Floor of a cargo drone's equipment bay; 50 a year. Datum: centre; angles from x.
- Eight arm clamps, every 45° from 0°, centred at R220: four M4 each, ±25 radially, ±12.75 across. Each pulls outward with 1.6 kN.
- Wall panels stand outside the edge: 505.6 across the walls, 523.6 across the arm corners.
- Sixteen M3 posts: 248 out, ±48 across, every 45° from 22.5°.
- Four legs: M4 at x ±174 and ±194, y ±123.9 and ±140.9.
- Circuit board: M3 threads at x −80, 19, 80; y −170, −116.
- Radar: M3 at R18, 90°, 210°, 330°; 12 mm central lead hole. Its cover: M3 threads at R93, every 90° from 22.5°.
- Plug stands on the arm lines: 3 mm screws 184 out, ±10 across.
- M6 antennas at (−118, −174), (211, −120); 12.5 mm lead hole at (184, 104).
- Cooling air must pass.

The interfaces fix the outline and nearly every hole, so my choices are the sheet, the threads and the air openings. I laser-cut it from 6061, 1.9 mm thick. An arm's 1.6 kN enters through a clamp foot about 37 mm wide; less two 4.5 mm holes that leaves 28 × 1.9 = 53 mm², or 30 MPa.

Sheet this thin holds too few turns of M3. The board and the radar cover therefore get clinched standoffs and nuts, for which this aluminium is soft enough. Their 4.2 mm holes are drilled, as the clinch needs a true hole. The other fixings get plain clearance holes.

For air I cut eight slots of 36 × 6 mm, 234 mm out, one behind each wall. There they lie between the posts and clear of the arm clamps.

CAD program (CadQuery, mm):

```python
"""Lower plate."""

import math
import cadquery as cq


def sin(degrees):
    return math.sin(math.radians(degrees))


def cos(degrees):
    return math.cos(math.radians(degrees))


def polar(r, angle):
    return r * cos(angle), r * sin(angle)


ARMS = 8
ARM_STEP = 360 / ARMS
ARM_ANGLES = [ARM_STEP * k for k in range(ARMS)]
ARM_Z = 557
CLINCH_HOLE = 4.2
CLEAR = {2.5: 2.9, 3: 3.4, 4: 4.5, 5: 5.5}  # clearance holes
FACE_R, CORNER_R = 254, 263
BAY_H = 62
PLATE_T, PANEL_T = 1.9, 1.21
FLOOR_Z = ARM_Z - BAY_H / 2
BELLY_Z = FLOOR_Z - PLATE_T
FACE_ANGLES = [ARM_STEP * (k + 0.5) for k in range(ARMS)]
POST_W = 9.525
POST_Y = 48
POST_R = FACE_R - PANEL_T - POST_W / 2
VENT_L, VENT_W, VENT_R = 36, 6, 234
ROOT_R, ROOT_L, ROOT_LAND = 220, 60, 10
ROOT_FOOT_Y = 12.75
ROOT_FEET = [(end * (ROOT_L - ROOT_LAND) / 2, side * ROOT_FOOT_Y) for end in (-1, 1) for side in (-1, 1)]
STUB_R = 182
HOLDER_LIP = 2
STAND_SCREW = (4, 10)
MATING_R = STUB_R - HOLDER_LIP
WIRE_HOLE_D = 12.5
LEG_X, SKID_Y, SPLAY = 184, 318, 21
PAD_D = 76
SKID_Z = PAD_D / 2
LEG_TOP_S = (BELLY_Z - SKID_Z) / cos(SPLAY)
LEG_TOP_Y = SKID_Y - LEG_TOP_S * sin(SPLAY)
BRACKET_SCREW_X, BRACKET_SCREW_YS = 10, (-9.5, 7.5)
BOARD_Y = -143
BOARD_HOLES = [(x, y) for x in (-80, 19, 80) for y in (-27, 27)]  # the middle pair lies beside the arm's leads
RADOME_SCREW_R, RADOME_ANGLES = 93, FACE_ANGLES[::2]
RADAR_WAY = 12
RADAR_SCREWS = [polar(18, a) for a in (90, 210, 330)]
ALTIMETER_WAY = (LEG_X, 104)
ANTENNA_SPOTS = [(-118, -174), (211, -120)]
ANTENNA_HOLE = 6.4


def around(angles, spots):
    """The spots, repeated at each of the angles about the centre."""
    return [(x * cos(a) - y * sin(a), x * sin(a) + y * cos(a)) for a in angles for x, y in spots]


def shifted(origin, spots):
    return [(origin[0] + x, origin[1] + y) for x, y in spots]


ROOT_FOOT_SPOTS = around(ARM_ANGLES, shifted((ROOT_R, 0), ROOT_FEET))
POST_SPOTS = around(FACE_ANGLES, [(POST_R, side * POST_Y) for side in (-1, 1)])
STAND_SCREWS = [(STAND_SCREW[0], side * STAND_SCREW[1]) for side in (-1, 1)]
STAND_SCREW_SPOTS = around(ARM_ANGLES, shifted((MATING_R, 0), STAND_SCREWS))
LEG_SCREW_SPOTS, PILLAR_BOLT_SPOTS = (around((0, 180), [(side * (LEG_X + x), y - LEG_TOP_Y) for side in (-1, 1) for y in BRACKET_SCREW_YS]) for x in (-BRACKET_SCREW_X, BRACKET_SCREW_X))
RADOME_SCREWS = [polar(RADOME_SCREW_R, a) for a in RADOME_ANGLES]
BOARD_SCREWS = shifted((0, BOARD_Y), BOARD_HOLES)


def octagon(flat_r):
    """An octagonal plate with a corner on +x, so far from the centre to its flats."""
    return cq.Workplane("XY").polygon(ARMS, 2 * flat_r / cos(ARM_STEP / 2)).extrude(PLATE_T)


def hub_plate(inset):
    """The hub's plan, so far inside the wall's outer face."""
    corners = octagon(CORNER_R - inset).rotate((0, 0, 0), (0, 0, 1), ARM_STEP / 2)
    return octagon(FACE_R - inset).intersect(corners)


plate = (
    hub_plate(PANEL_T)
    .faces(">Z")
    .workplane(origin=(0, 0, 0))
    .polarArray(VENT_R, FACE_ANGLES[0], 360, ARMS)
    .slot2D(VENT_L, VENT_W, 90)
    .cutThruAll()
)

for spots, d in (
    (ROOT_FOOT_SPOTS + PILLAR_BOLT_SPOTS + LEG_SCREW_SPOTS, CLEAR[4]),
    (POST_SPOTS + RADAR_SCREWS + STAND_SCREW_SPOTS, CLEAR[3]),
    (RADOME_SCREWS + BOARD_SCREWS, CLINCH_HOLE),
    (ANTENNA_SPOTS, ANTENNA_HOLE),
    ([(0, 0)], RADAR_WAY),
    ([ALTIMETER_WAY], WIRE_HOLE_D),
):
    plate = plate.faces(">Z").workplane(origin=(0, 0, 0)).pushPoints(spots).hole(d)

result = plate
```
